The air valves of a woodworking machine sit behind an opening in its flat rear panel. I need a cover for that opening, taken off with a hand tool for service.

The opening is 560 wide and 340 high with 20 mm corner radii. Taking its centre as the datum, six M5 nuts are fixed in the panel at x = -290, 0 and 290, z = -180 and 180. The screws are button heads, 8 mm long. The cover lies on the outside of the panel. Cable fittings stand below it, from 218 under the centre; the other sides are free.

It carries no load beyond a knock from a trolley. It should keep wood dust and fingers out but need not be airtight. One person holds it with one hand while starting the screws. Quantity: 300 a year.

A flat sheet is enough, because the panel behind supports it all round. I make it 600 × 380 mm, so it laps the opening by 20 mm on each side. That puts the screw centres in the middle of the lap, 10 mm from both edges.

Steel S235, 1.5 mm thick, weighs 0.60 × 0.38 × 1.5 × 7.85 = 2.7 kg, which one hand can hold. At 2.5 mm it would be 4.5 kg for no gain. The middle pair of screws halves the long edges to 290 mm, so the thin sheet lies down against the panel without a folded rim.

The holes are 5.5 mm for M5. Corners are rounded to 8 mm, since people brush past them. It is laser cut and powder coated, with no bending.

The model, in build123d:

```python
"""Rear cover."""

from build123d import *

COVER_R = 8
COVER_T = 1.5
HATCH_W = 560
HATCH_H = 340
HATCH_LAP = 20
HATCH_SCREWS = [(i * (HATCH_W + HATCH_LAP) / 2, j * (HATCH_H + HATCH_LAP) / 2) for i in (-1, 0, 1) for j in (-1, 1)]
CLEAR = {3: 3.4, 4: 4.5, 5: 5.5, 6: 6.6, 8: 9, 12: 13}
X, Y, Z = Vector(1, 0, 0), Vector(0, 1, 0), Vector(0, 0, 1)
CUT = Mode.SUBTRACT
STANDING = (Align.CENTER, Align.CENTER, Align.MIN)


def at(point, way=Z):
    """A place whose z axis points along way."""
    return Plane(origin=point, x_dir=Y if abs(Vector(way).X) > 0.9 else X, z_dir=way).location


def boss(d, points, way, length, mode=Mode.ADD):
    with Locations(*[at(p, way) for p in points]):
        Cylinder(d / 2, length, align=STANDING, mode=mode)


def drill(d, points, way, depth):
    boss(d, points, way, depth, CUT)


def pad(w, h, r, centre, plane, length, mode=Mode.ADD):
    """A rounded rectangle, raised or sunk."""
    with BuildSketch(plane) as face, Locations(centre):
        RectangleRounded(w, h, r)
    extrude(face.sketch, length, mode=mode)


with BuildPart() as p:
    pad(HATCH_W + 2 * HATCH_LAP, HATCH_H + 2 * HATCH_LAP, COVER_R, (0, 0), Plane.XZ, -COVER_T)
    drill(CLEAR[5], [(x, 0, z) for x, z in HATCH_SCREWS], Y, COVER_T)

result = p.part
```
